On the shaft of a small DC motor, this gear starts a reduction by driving a 72-tooth brass wheel of module 0.3, 20° and shift -0.4, whose axis is 12.6 mm away. Measured from the motor's mounting face, the wheel lies from 3.2 to 4.7 and the shaft, 2 mm with a knurl 2.04 across, carries that knurl from 2.2 to 5.0; the gear is fitted first and then passes with the motor through a bore that narrows to 6.0 mm and ends at 5.6. It turns at up to 12,300 rpm, unloaded on 7.4 V, and carries 19.5 mN m at stall, and the servo maker needs 20,000 a year.

Centre distance and mate fix the teeth: 2 x 12.6 / 0.3 - 72 = 12. A shift of +0.4 thickens the roots of so small a pinion and matches the wheel's -0.4. The tips measure 4.44, so the gear passes through the 6.0 bore with the motor.

The tooth force is 19.5 mN m / 1.8 mm = 10.8 N, or 24 N/mm² over face and module. The root bends harder: with the whole force at the tip of one tooth, 8.9 N act across it, 0.64 mm above a root 0.51 thick and 1.5 wide, and 6 x 8.9 x 0.64 / (1.5 x 0.51²) = 88 N/mm². Half-hard brass yields above 170 and carries that, and it is turned, reamed and hobbed quickly from bar.

The bore is 2.00 and grips the 2.04 knurl over 2.5 of its 2.8 mm. About 0.55 mm of brass remains between bore and tooth root. The gear overlaps the wheel at both ends, so small height errors cost no face width. A 0.3 chamfer starts it on the shaft.

The model, in FreeCAD:

```python
"""Motor pinion. z = 0 is its end toward the motor, 2.2 above the motor's mounting face.

The z in MESH_1 is the wheel's height above the servo's underside, and isn't used here.
"""

import FreeCAD as App
import Part
from FreeCAD import Vector
from math import acos, cos, pi, radians, sin, tan

MESH_1 = {"module": 0.3, "pinion": 12, "wheel": 72, "face": 1.5, "z": 33.2, "backlash": 0.08}
PRESSURE_ANGLE, SHIFT, PINION_THIN = 20, 0.4, 0.05  # pinions +SHIFT and PINION_THIN modules thin; wheels -SHIFT, with the rest of the backlash
LEAD_IN = 0.3
MOTOR_PINION_H = 2.8
MOTOR_SHAFT = 2


def tip_d(module, count, shift):
    return module * (count + 2 + 2 * shift)


def gear_outline(module, count, shift, thin):
    """Involute teeth, the first one on +x."""
    alpha, pitch = radians(PRESSURE_ANGLE), module * count / 2
    base, tip = pitch * cos(alpha), tip_d(module, count, shift) / 2
    root = tip - 2.25 * module

    def involute(r):
        return tan(acos(base / r)) - acos(base / r) if r > base else 0

    def half(r):
        return (pi / 2 + 2 * shift * tan(alpha) - thin / module) / count + involute(pitch) - involute(r)

    def point(r, angle):
        return Vector(r * cos(angle), r * sin(angle), 0)

    def spline(points):
        curve = Part.BSplineCurve()
        curve.interpolate(points)
        return curve.toShape()

    radii = [root + (tip - root) * k / 6 for k in range(7)]
    edges = []
    for k in range(count):
        at, gap = 2 * pi * k / count, 2 * pi * (k + 0.5) / count
        edges += [
            spline([point(r, at - half(r)) for r in radii]),
            Part.Arc(point(tip, at - half(tip)), point(tip, at), point(tip, at + half(tip))).toShape(),
            spline([point(r, at + half(r)) for r in reversed(radii)]),
            Part.Arc(point(root, at + half(root)), point(root, gap), point(root, 2 * gap - at - half(root))).toShape(),
        ]
    return Part.Face(Part.Wire(edges))


module, bore = MESH_1["module"], MOTOR_SHAFT / 2

outline = gear_outline(module, MESH_1["pinion"], SHIFT, PINION_THIN * module)
gear = outline.extrude(Vector(0, 0, MOTOR_PINION_H))
gear = gear.cut(Part.makeCylinder(bore, MOTOR_PINION_H + 2, Vector(0, 0, -1)))
result = gear.cut(Part.makeCone(bore + LEAD_IN, bore, LEAD_IN))
Part.show(result)
```
